- An arm of a cargo drone swings on this pin through 131°, by hand, several times a day.
- The inner half has two ears with 12 mm bores. Their outer faces are 70 mm apart and the gap between them is 36.
- The outer half's lug fills that gap. It turns on two lined bushes, 12 mm bore and 12 long, one at each end of the lug.
- With the arm locked open, a steady pull of 5.3 kN crosses the pin. Peak thrust raises it to about 6.3.
- Above the upper ear another pin's 12 mm shoulder stands 16.5 mm from this one's axis.
- The pin must come out on site with simple tools, and must not work loose in flight.
- Rain, grit, no regular greasing.
- Needed: 400 a year.

Wear and corrosion settle the material: 420 stainless steel, turned, hardened and ground, so that the bushes' lining runs on a smooth, hard surface without grease.

The shank is 11.97 mm, which slides into 12 mm bores with little play. Each ear takes half the 6.3 kN. From the middle of an ear to the middle of its bush is 14.6 mm, so the pin bends with 3,150 N × 14.6 mm = 46 N m, or about 270 MPa. Hardened steel bears that easily.

The head is 18 mm across and 3 thick. It clears the neighbouring shoulder by 1.5 mm. Below the lower ear a 9 mm groove takes a standard DIN 6799 clip, which a screwdriver pushes off. The groove starts 0.3 mm beyond the ear, so the clip goes on without force. The shank runs on to 4 mm beyond the ear, which backs the clip, and its chamfer leads the pin in.

The model, in build123d:

```python
"""Hinge pin."""

from build123d import *

LEAD_IN = 0.5
COLLAR_H = 70
PIN_D = 12
PIN_HEAD = 18
PIN_HEAD_T = 3
PIN_TAIL = 4
CLIP_GROOVE = 9
CLIP_T = 1.1
PIN_PLAY = 0.03


def lathed(*profile):
    """A solid of revolution about z through (radius, z)."""
    with BuildPart() as part:
        with BuildSketch(Plane.XZ):
            Polygon(*profile, align=None)
        revolve(axis=Axis.Z)
    return part.part


def pin_profile(grip):
    """A headed pin with the groove of its clip; the head's underside is z = 0."""
    r, groove = (PIN_D - PIN_PLAY) / 2, (-grip - 0.3, -grip - 0.35 - CLIP_T)
    return [(0, PIN_HEAD_T), (PIN_HEAD / 2 - LEAD_IN, PIN_HEAD_T), (PIN_HEAD / 2, PIN_HEAD_T - LEAD_IN), (PIN_HEAD / 2, 0), (r, 0), (r, groove[0]), (CLIP_GROOVE / 2, groove[0]),
            (CLIP_GROOVE / 2, groove[1]), (r, groove[1]), (r, -grip - PIN_TAIL + LEAD_IN), (r - LEAD_IN, -grip - PIN_TAIL), (0, -grip - PIN_TAIL)]


result = lathed(*pin_profile(COLLAR_H))
```
